Design the thumbwheel that sets the sensitivity of a small toy metal detector. It sits on a trimmer whose shaft is 3 mm across with a flat 1 mm from the axis. The shaft's axis is the datum, with heights measured from the case's seam.

The flatted length runs from −1.3 to +1.3 mm, and the trimmer's body lies below −1.6 mm. The case's outer face is 6.8 mm from the axis. Its window there is 12.6 mm long and 3.2 mm wide, centred on the seam. The nearest part inside is 9.7 mm from the axis.

A fingertip turns it through 270° against about 3 mN·m. A coin shifts the right setting by only about 15°, so fine adjustment matters. 50,000 are needed each year.

The rim has to come out through the window far enough for a fingertip. At 16 mm diameter it stands 1.2 mm proud of the case and stays 1.7 mm clear of the nearest part. The size also helps the setting: 15° moves the rim 2.1 mm, and 3 mN·m needs only 0.4 N at the finger.

It is 2.6 mm thick, the length of the shaft's flat, which leaves 0.3 mm to each side of the window and to the trimmer's body. Twenty-four flutes 0.4 mm deep give the finger a hold.

The bore copies the D-shaped shaft, 0.04 mm tighter all round, so the knob presses on and needs no screw. It is an ABS moulding, a plain disc that lies wholly in one half of the mould.

The part in build123d (millimetres):

```python
"""Sensitivity knob."""

from build123d import *

PRESS = 0.04
KNOB_D = 16
KNOB_T = 2.6
TRIMMER_SHAFT = 3
TRIMMER_FLAT = 1
CUT = Mode.SUBTRACT


def trimmer_shaft_outline(grow):
    with BuildSketch() as outline:
        Circle(TRIMMER_SHAFT / 2 + grow)
        with Locations((TRIMMER_FLAT + grow, 0)):
            Rectangle(TRIMMER_SHAFT, TRIMMER_SHAFT, align=(Align.MIN, Align.CENTER), mode=CUT)
    return outline.sketch


with BuildPart() as knob:
    with BuildSketch():
        Circle(KNOB_D / 2)
        with PolarLocations(KNOB_D / 2 + 0.2, 24, start_angle=7.5):
            Circle(0.6, mode=CUT)
        add(trimmer_shaft_outline(-PRESS), mode=CUT)
    extrude(amount=KNOB_T / 2, both=True)

result = knob.part
```
